A small box covers the place where a motor's power lead enters its housing, and this gasket seals it against water jets; the yearly need is 50,000. Taking the box's middle as datum and x along the motor, the rim is 25.6 mm long and 25 mm wide with 1.3 mm walls. Round M2 screws at (2.2, ±10.2), columns 5.9 mm wide run into the side walls and end level with the rim; feet 4 mm wide below them hold the box 1.15 mm above the housing. A rubber grommet, 9.4 mm wide over a lip that stands 0.7 mm out from the rim, fills the middle of the front end at x -12.8; the housing is flat from y -16 to 12 mm and has an opening from x 7.5 to 11.2 mm, 10.2 mm wide, that must stay free. The round end of an earth lug, 5 mm across, is screwed to the housing at (-8, -8.4).

The feet stop the box at 1.15 mm, so a 1.5 mm sheet of NBR is squeezed by 23%, however hard the screws are turned. A steel-rule die cuts it.

The frame is 1.5 mm wide, slightly more than the wall, and ends 0.1 mm short of the opening and of the earth lug. At each screw it turns inward round the foot in a band 1.15 mm wide, of which the column presses 0.9 mm. Foot and screw hole then lie outside the seal, and water that creeps down the screw stays out of the box.

At the front a pad, 10 mm wide, reaches 0.8 mm beyond the rim, so that the grommet's lip presses on rubber too. The weak place is the side at y 12.5: the housing's flat ends at 12 mm, so the frame rests there on 1 mm instead of 1.5, and the wall presses only 0.8 mm of it.

CAD program (CadQuery, mm):

```python
"""Power gasket."""

import math
import cadquery as cq

GASKET_T = 1.5
BOX_WALL = 1.3
BOX_COLUMN_W = 6.2
BOX_FOOT_W = 4
BOX_R = 0.8
POWER_BOX_AT = 47.8
POWER_BOX_L = 25.6
POWER_BOX_W = 25
POWER_SCREW_AT = 50
POWER_SCREW_Y = 10.2
GROMMET_W = 8
GROMMET_LIP_T = 0.9


def pads(length, width, radius, centres=((0, 0),)):
    return (
        cq.Workplane("XY")
        .pushPoints(centres)
        .rect(length, width)
        .extrude(GASKET_T)
        .edges("|Z")
        .fillet(radius)
    )


def screw_columns(screws, width):
    """A column round each screw, run into the side wall."""
    return pads(width, 2 * width, width / 2 - 0.1, [(x, y + math.copysign(width / 2, y)) for x, y in screws])


POWER_BOX_SCREWS = [(POWER_SCREW_AT - POWER_BOX_AT, way * POWER_SCREW_Y) for way in (-1, 1)]
length = POWER_BOX_L
width = POWER_BOX_W
screws = POWER_BOX_SCREWS
cable_y = 0

outline = pads(length, width, BOX_R)
opening = pads(length - 2 * BOX_WALL - 0.4, width - 2 * BOX_WALL - 0.4, BOX_R)
grommet = pads(
    BOX_WALL + 2 * GROMMET_LIP_T + 0.2,
    GROMMET_W + 2,
    BOX_R,
    [(BOX_WALL / 2 - length / 2 + 0.2, cable_y)],
)

result = (
    outline.cut(opening)
    .union(screw_columns(screws, BOX_COLUMN_W + 0.2).intersect(outline))
    .union(grommet)
    .cut(screw_columns(screws, BOX_FOOT_W + 0.1))
)
```
